Carries a cord sheave and the ends of two cord conduits in a robot's forearm, just above the wrist.

- Datum: the middle of the fork that holds it.
- Fork: two cheeks, from 7 to 10 mm either side of the datum, with 5.98 mm bores.
- Sheave between the cheeks: 6.05 mm bore, 13.8 mm long, greased. It pulls with up to 1.1 kN.
- Conduits: 2.6 mm outside, arriving from above at 14.3 mm either side. Each pushes down with up to 600 N. Their 1.2 mm cords run on below, and lean up to 20° from straight down as the hand moves.
- It must neither turn nor shift in the fork.
- 200 a year.

One plain bar can be axle and conduit stop together. The sheave's bore sets the diameter: 6 mm, which is also 0.02 mm over the fork's bores, so the bar is pressed in and needs no other fixing.

It is 36 mm long and stands out 8 mm beyond each cheek. There, seats of 2.7 mm, 3 mm deep, stop the conduits, and 1.5 mm holes let the cords through. Over a sharp rim, a cord that bends by up to 20° under 600 N would chafe through. So the lower 2.5 mm of each hole flares on a 5 mm radius, to a 2.8 mm mouth, and is polished. A rim rounded by less than the cord's own thickness would still cut it. The flare turns by over 25° all round, so the cord never reaches its edge.

A conduit's 600 N acts 4.3 mm outside the cheek, which bends the bar at 2,580 / 21.2 = 122 MPa. In the middle, 1.1 kN on a 14 mm span gives 182 MPa at most, taken as a point load on free supports. Stainless 303 stands that, machines well and doesn't rust under a greased sheave.

I face and chamfer bar stock and grind it to size, since press fit and running fit share one diameter. The two seats are drilled in a jig so that they lie parallel. A form cutter then flares the cord holes from below, and the flares are polished.

The model, in FreeCAD:

```python
"""Conduit bar. Pressed through the fork's cheeks: a sheave of the bending cord turns on its middle, and the tilting conduits end in its arms.
The origin is the middle of the fork; z runs along the bar, and +x is up."""

import math
import FreeCAD as App
import Part
from FreeCAD import Vector

X = Vector(1, 0, 0)
SIDES = {1: "left", -1: "right"}  # here only the signs count: they mark the bar's two ends

BAR_D = 6
BAR_L = 36
BAR_SEATS = 14.3
WRIST_CORD_D = 1.2
WRIST_CONDUIT_D = 2.6
SEAT_DEPTH = 3
FLARE_R = 5  # the cords bend over it, so it is polished
FLARE_DEPTH = 2.5


def drill(seat, d, depth):
    """A cutter that goes down from the seat and stands 1 mm above it."""
    return Part.makeCylinder(d / 2, depth + 1, seat - X * depth, X)


def flared_hole(seat):
    """A cutter for the cord's hole with its flare, revolved about the seat's x axis."""
    hole = (WRIST_CORD_D + 0.3) / 2
    start = FLARE_DEPTH - BAR_D  # where the flare begins, below the seat
    low = start - FLARE_R
    bend = FLARE_R * math.sqrt(0.5)

    def point(radius, height):
        return seat + Vector(height, 0, radius)

    top = point(0, 0)
    rim = point(hole, 0)
    flare_start = point(hole, start)
    flare_middle = point(hole + FLARE_R - bend, start - bend)
    flare_end = point(hole + FLARE_R, low)
    bottom = point(0, low)
    profile = Part.Wire([
        Part.LineSegment(top, rim).toShape(),
        Part.LineSegment(rim, flare_start).toShape(),
        Part.Arc(flare_start, flare_middle, flare_end).toShape(),
        Part.LineSegment(flare_end, bottom).toShape(),
        Part.LineSegment(bottom, top).toShape(),
    ])
    return Part.Face(profile).revolve(seat, X, 360)


seats = [Vector(BAR_D / 2, 0, s * BAR_SEATS) for s in SIDES]
bar = Part.makeCylinder(BAR_D / 2, BAR_L, Vector(0, 0, -BAR_L / 2))
bar = bar.makeChamfer(0.5, [e for e in bar.Edges if isinstance(e.Curve, Part.Circle)])
for seat in seats:
    bar = bar.cut(drill(seat, WRIST_CONDUIT_D + 0.1, SEAT_DEPTH))
for seat in seats:  # each cord's hole with its flare, whose arc runs on below the bar
    bar = bar.cut(flared_hole(seat))

result = bar.removeSplitter()
Part.show(result)
```
